- End upright of a pallet truck's lift carriage. It ties the lower shelf to the upper one, at the outer edge of the backrest.
- Datum: the backrest's rear face and the lower shelf's top.
- The upper shelf's underside is 658 mm up. Both shelves reach 83 mm back from the backrest here.
- A fixed mast post stands 87 mm behind the backrest, and the carriage slides past it by 120 mm.
- The forks' load tips the carriage forward. This part's share is about 1.5 kN m of bending at the lower shelf, falling evenly to nothing at the upper one.
- Indoors, in dusty halls.
- 400 a year.

Bending in its own plane is the whole job, so I use all the depth there is. The plate is 83 mm deep, flush with the shelves, and passes the mast post with 4 mm to spare. It is 658 mm high and fits between the shelves, where it is welded to them and to the backrest.

With 8 mm of thickness the section modulus is 9,200 mm³, and 1.5 kN m gives 163 MPa at the lower shelf. That is the highest stress in the plate, and the backrest lowers it, as it acts as a flange. S355 yields at 2.2 times the 163 MPa and S235 at 1.4 times, which is thin for a load that jolts as the truck drives, so the steel is S355.

The plate is laser-cut as a plain rectangle. No screw, cable or neighbour needs a hole or a notch in it, and a hole can cost strength: one of Ø22 near the rear edge, 87 mm above the lower shelf, would be the weakest place. There 1.3 kN m still acts, and the stress would be about 210 MPa.

The model, in CadQuery:

```python
"""Carriage side, drawn flat: x runs to the rear, y is the height above the floor with the forks down, and z is the thickness.
The backrest's rear face is at x = 773, and the lower shelf's top at y = 80."""

import cadquery as cq


class LEG:
    """Sizes of the truck's legs."""
    z = (15, 68)  # the lower shelf rests on their top


class CARRIAGE:
    """Sizes of the lift carriage."""
    x = 765  # the backrest's front face
    t = 8  # of the backrest and of this plate
    depth = 91  # from the backrest's front face to the shelves' rear edge
    top = 750
    shelf = 12


def make_carriage_side():
    c = CARRIAGE
    bottom = LEG.z[1] + c.shelf
    return (
        cq.Workplane("XY", origin=(c.x + c.t, bottom, 0))
        .box(c.depth - c.t, c.top - c.shelf - bottom, c.t, centered=False)
    )


result = make_carriage_side()
```
